- Function: turns 105 degrees of shaft rotation into the stroke of a breaker pole's contact rod. Crank radius 48 mm.
- Datum: the pole's axis, in the middle of the rod. Distances run along the shaft.
- Shaft: a hexagon 18.95 mm across flats, with one corner cut off at 9.48 mm from its axis, fills -10 to 10 mm. A 30 mm collar follows at 10 mm. Seen from the collar, the cut corner lies a quarter turn anticlockwise from the crank's line.
- Rod: 8 mm thick and 17 mm wide, on an 8 mm pin. At the end of travel it folds back to 54 degrees from the crank's own line, or 52 degrees with overtravel.
- Stop: an 8 x 24 mm hardened dowel, 20 mm from the shaft's axis and in line with the crank, must reach into a curved slot. The slot's mouth is at 14 mm and its floor at 20.5 mm.
- A wall stands 23 mm from the shaft's axis, behind the hub.
- Load: 60 Nm, or 1.5 kN at the rod. Sealed SF6, 10,000 operations.
- 3,000 cranks a year.

At 3,000 a year a drop forging pays, and it leaves little to cut. I use 42CrMo4 with 6 degrees of draft from the middle plane, then face it to 20 mm thick.

The hub's radius is 17 mm, which fits before the wall and leaves about 5 mm of steel outside the hexagon's corners. The 19 mm hexagon is broached with the same cut corner, so the crank goes on one way only. An M6 set screw opposite the eye holds it.

The rod runs in an 8.4 mm fork, so its pull stays central. The slot reaches back to 25.5 mm from the shaft's axis, because the folded rod comes within 1 mm of its root. At its root 1500 × 22.5 / 1390 mm³ = 24 MPa.

The dowel's seat is 14 mm deep, so 10 mm stands out and ends 0.5 mm from the slot's floor. So it can't fall out. The seat leaves 6.5 mm to the hexagon and 1.5 mm to the fork.

The model, in CadQuery:

```python
"""Crank."""

from math import cos, radians, sin, sqrt
import cadquery as cq

CRANK_R = 48
CRANK_T, HUB_R, EYE_R, FORK_W, FORK_ROOT, FORGE_DRAFT = 20, 17, 11.5, 8.4, 25.5, 6
HEX_AF = 19
SET_THREAD = 6
PIN_D = 8
STOP_R = 20
STOP_D = 8
STOP_SEAT = 14
STOP_DRILL = (7.8, 15)


def keyed_hexagon(flats):
    """One corner is cut off, so that the shaft enters the crank one way only."""
    r = flats / sqrt(3)
    half = (r - flats / 2) * sqrt(3)
    return [(-half, flats / 2), *[(r * cos(radians(a)), r * sin(radians(a))) for a in range(150, 450, 60)], (half, flats / 2)]


ARM_SIDE = cq.Plane(origin=(0, 0, 0), xDir=(0, -1, 0), normal=(-1, 0, 0))  # faces away from the eye; its y runs along the shaft


def drilled(d, depth):
    """The room of a blind hole under z = 0, with the drill's point."""
    return (
        cq.Workplane("XZ")
        .polyline([(0, 0), (0, -depth - 0.3 * d), (d / 2, -depth), (d / 2, 0)])
        .close()
        .revolve(360, (0, 0), (0, 1))
    )


def crank_forging(thickness):
    s = (HUB_R - EYE_R) / CRANK_R
    c = sqrt(1 - s**2)
    return (
        cq.Workplane("XY")
        .moveTo(HUB_R * s, HUB_R * c)
        .threePointArc((-HUB_R, 0), (HUB_R * s, -HUB_R * c))
        .lineTo(CRANK_R + EYE_R * s, -EYE_R * c)
        .threePointArc((CRANK_R + EYE_R, 0), (CRANK_R + EYE_R * s, EYE_R * c))
        .close()
        .extrude(thickness / 2, both=True, taper=FORGE_DRAFT)
    )


hexagon = cq.Workplane("XY").polyline(keyed_hexagon(HEX_AF)).close().extrude(CRANK_T, both=True)
fork = cq.Workplane("XY", origin=(FORK_ROOT, 0, 0)).box(CRANK_R, 2 * HUB_R, FORK_W, centered=(False, True, True))
pin = cq.Workplane("XY", origin=(CRANK_R, 0, 0)).circle(PIN_D / 2).extrude(CRANK_T, both=True)
stop = cq.Workplane("XY", origin=(STOP_R, 0, CRANK_T / 2)).circle(STOP_D / 2).extrude(-STOP_SEAT)
set_screw = cq.Workplane(ARM_SIDE).circle(SET_THREAD / 2).extrude(HUB_R)

crank = (
    crank_forging(CRANK_T)
    .cut(hexagon)
    .cut(fork)
    .cut(pin)
    .cut(stop)
    .cut(drilled(*STOP_DRILL).translate((STOP_R, 0, CRANK_T / 2)))
    .cut(set_screw)
)

result = crank
```
